Fixed axle for the rollers inside a rubber track. The roller turns on it; the axle stands still between two frame plates 104 apart, each 4 thick with an 11 mm hole.

Positions are from the middle of the axle, the same both ways:
- 6204 bearings, bore 20, sit from 12 to 26, with a spacer between them.
- A hardened seal sleeve, bore 20.1, sits from 26 to 51.7.
- An M10 x 20 flange bolt enters from outside each plate. It must clamp plate, sleeve, inner rings and spacer as one stack, never the axle alone.
- Water must not creep in under the sleeves; 17 x 1.5 O-rings are in stock.

Worst load: half the loaded machine, 2.9 kN, on one roller at a ridge. It lives in mud and is hosed down. 1,500 a year, ten per machine.

Bending comes first. With 1.46 kN at each bearing and the supports 33 mm further out, the moment is 48 N m, or about 61 MPa in a 20 mm bar. Plain C45 is ample, turned and zinc plated.

The diameter is 19.98 mm, a sliding fit for inner rings that don't turn. The length is 102.6 mm, so each end stops 0.4 mm inside its sleeve. The bolts therefore pull on the stack and can't bottom on the axle. Both ends are tapped M10, 20 deep; the bolt uses about 16.

Each O-ring has a groove 2.1 wide and 17.7 in diameter, 4 mm from the end. Under the sleeve's 20.1 bore that leaves 1.2 mm for a 1.5 mm cord, a 20% squeeze. Bending is low out there, so the groove costs no useful strength. Chamfers of 0.8 mm lead the bearings on.

The part in FreeCAD (millimetres):

```python
"""Roller axle."""

import FreeCAD as App
import Part
from FreeCAD import Vector

B6204 = (20, 47, 14)
AXLE_SEAT = B6204[0] - 0.02
SLEEVE_PROUD = 0.4
AXLE_GROOVE = (17.7, 2.1, 4)
GAP = 104
ROLLER_STACK = GAP - 0.6
COARSE = {3: 0.5, 4: 0.7, 5: 0.8, 6: 1, 8: 1.25, 10: 1.5, 12: 1.75, 16: 2}
AXLE_THREAD = (10, 20)
SIDES = (1, -1)


def disc(d, z0, z1):
    return Part.makeCylinder(d / 2, abs(z1 - z0), Vector(0, 0, min(z0, z1)))


def tapped(d, depth, at, into):
    """A blind tapped hole from the point `at`, with its tap drill and the drill's point."""
    core, deep = d - COARSE[d], depth + 3 * COARSE[d]
    thread = Part.makeCylinder(d / 2, depth, at, into)
    drill = Part.makeCylinder(core / 2, deep, at, into)
    point = Part.makeCone(core / 2, 0, 0.3 * core, at + into * deep, into)
    return thread.multiFuse([drill, point])


def axle_end(stack):
    """Half the length of the axle in a stack of sleeves, bearings and spacer."""
    return stack / 2 - SLEEVE_PROUD


def ring_groove(stack):
    """From and to along the axle."""
    outer = axle_end(stack) - AXLE_GROOVE[2]
    return outer - AXLE_GROOVE[1], outer


def axle(stack):
    end, (z0, z1) = axle_end(stack), ring_groove(stack)
    part = disc(AXLE_SEAT, -end, end)
    part = part.makeChamfer(0.8, [e for e in part.Edges if isinstance(e.Curve, Part.Circle)])
    for s in SIDES:
        ring = disc(AXLE_SEAT + 1, s * z0, s * z1).cut(disc(AXLE_GROOVE[0], s * z0, s * z1))
        part = part.cut(ring)
        part = part.cut(tapped(*AXLE_THREAD, Vector(0, 0, s * end), Vector(0, 0, -s)))
    return part.removeSplitter()


result = axle(ROLLER_STACK)
Part.show(result)
```
